- Part of a glass lifter's pad frame: ties two arms together and carries one suction pad.
- Datum: hub axis, and the middle plane of the frame's 50 mm square tubes.
- Arms to join: one horizontal through the hub axis; one through the same axis, 17.3° left of the vertical.
- Pad centre: 160 mm left, 187 mm up. Its 22 mm stem enters from the glass side. An M8 cross bolt holds it, 4 mm from the middle plane toward the glass. Its spring needs a seat 21 mm from the plane on the far side.
- Hose clip with a 6 mm stud: near 150 mm left and 300 mm up, on the outer side.
- Pad load: 785 N, square to the glass or along it.
- Steep arm's load: up to 785 N on each of two pads, 545 and 1185 mm from the hub axis, while the brace's own pad is idle.
- Outdoors. 100 a year; the second sits half a turn round.

The spring's seat at 21 mm suits the inside of a 50 × 50 × 4 tube, the same section as the arms, so the brace is sawn from S355 tube and welded in flush.

It leans 17.3° to the right, mirroring the steep arm's lean. From the pad it runs 170 mm down to the horizontal arm and 127 mm up to the steep one, along its axis. The saw cuts are 17.3° and 55.4° from square. No tube end needs a curved cope, because all faces are flat.

The pad's stem enters a 22.5 mm hole in the glass-side wall only, which leaves the far wall whole for the spring. An 8.2 mm hole through both side walls takes the cross bolt. Across a 297 mm span, 785 N bends the tube with only 57 N m, under 10 MPa at the stem's hole. The steep arm's pads load the brace harder. Square to the glass, they act 214 and 854 mm beyond the joint and bring 838 N m to it. The arm's root takes part of that, but even if the brace took it all, the 6.5 cm³ section modulus left at the stem's hole would see about 130 MPa, well under S355's yield of 355 MPa. A 6 mm hole in the longer, outer side takes the hose clip.

CAD program (build123d, mm):

```python
"""Left brace. The origin is its pad's centre, in the tubes' middle plane; x runs up along the brace, y to its outer side and z away from the glass."""

from math import cos, radians, sin, tan
from build123d import *

STEM_HOLE = 22.5
CROSS_BOLT = 71
CROSS_HOLE = 8.2
TUBE, TUBE_WALL, TUBE_R, FRAME_DEPTH = 50, 4, 5, 75  # precision tube to EN 10305-5, with its inner bead removed
ARM_ANGLE = 17.3
ARM_SIN = sin(radians(ARM_ANGLE))
ARM_COS = cos(radians(ARM_ANGLE))
BRACE_PAD = (160, 187)
LINE_STUD = 6
BRACE_CLIP = 109
RIGHT, LEFT, UP, DOWN, FRONT, BACK = (Vector(v) for v in ((1, 0, 0), (-1, 0, 0), (0, 1, 0), (0, -1, 0), (0, 0, 1), (0, 0, -1)))
STANDING = (Align.CENTER, Align.CENTER, Align.MIN)


def tube_section(w, h, wall, r, at=0):
    """A tube along x, w across y and h across z; without a wall, a bar."""
    with BuildSketch(Plane.YZ.offset(at)) as sketch:
        RectangleRounded(w, h, r) if r else Rectangle(w, h)
        if wall:
            inside = w - 2 * wall, h - 2 * wall
            RectangleRounded(*inside, r - wall, mode=Mode.SUBTRACT) if r > wall else Rectangle(*inside, mode=Mode.SUBTRACT)
    return sketch.sketch


def rod(at, along, d, length, mode=Mode.ADD):
    with Locations(Plane(at, z_dir=along)):
        Cylinder(d / 2, length, align=STANDING, mode=mode)


def bore(at, along, d, depth):
    rod(at, along, d, depth, Mode.SUBTRACT)


def mitre(at, angle, keep):
    """Saws a tube off through x = at; the cut moves by tan(angle) along x for each millimetre of y."""
    split(bisect_by=Plane((at, 0, 0), z_dir=(1, -tan(radians(angle)), 0)), keep=keep)


def stem_holes(at, size=TUBE, play=0):
    """Where a pad's stem enters the glass side of a tube, and its cross bolt passes."""
    bore((at, 0, -size / 2), FRONT, STEM_HOLE + play, TUBE_WALL + 1)
    bore((at, -size / 2, CROSS_BOLT - FRAME_DEPTH), UP, CROSS_HOLE + play, size)


BRACE_FROM = (TUBE / 2 - BRACE_PAD[1]) / ARM_COS
BRACE_TO = (BRACE_PAD[0] * ARM_COS - BRACE_PAD[1] * ARM_SIN - TUBE / 2) / sin(radians(2 * ARM_ANGLE))
BRACE_MITRES = ARM_ANGLE, 2 * ARM_ANGLE - 90


def make_right_brace():
    """The left brace's mirror image, from the horizontal arm to the steep one; x = 0 is its pad."""
    with BuildPart() as part:
        extrude(tube_section(TUBE, TUBE, TUBE_WALL, TUBE_R, BRACE_FROM - TUBE), BRACE_TO - BRACE_FROM + 2 * TUBE)
        mitre(BRACE_FROM, BRACE_MITRES[0], Keep.TOP)
        mitre(BRACE_TO, BRACE_MITRES[1], Keep.BOTTOM)
        stem_holes(0)
        bore((BRACE_CLIP, -TUBE / 2, 0), UP, LINE_STUD, TUBE_WALL)
    return part.part


with BuildPart() as part:
    add(mirror(make_right_brace(), Plane.XZ, mode=Mode.PRIVATE))

result = part.part
```
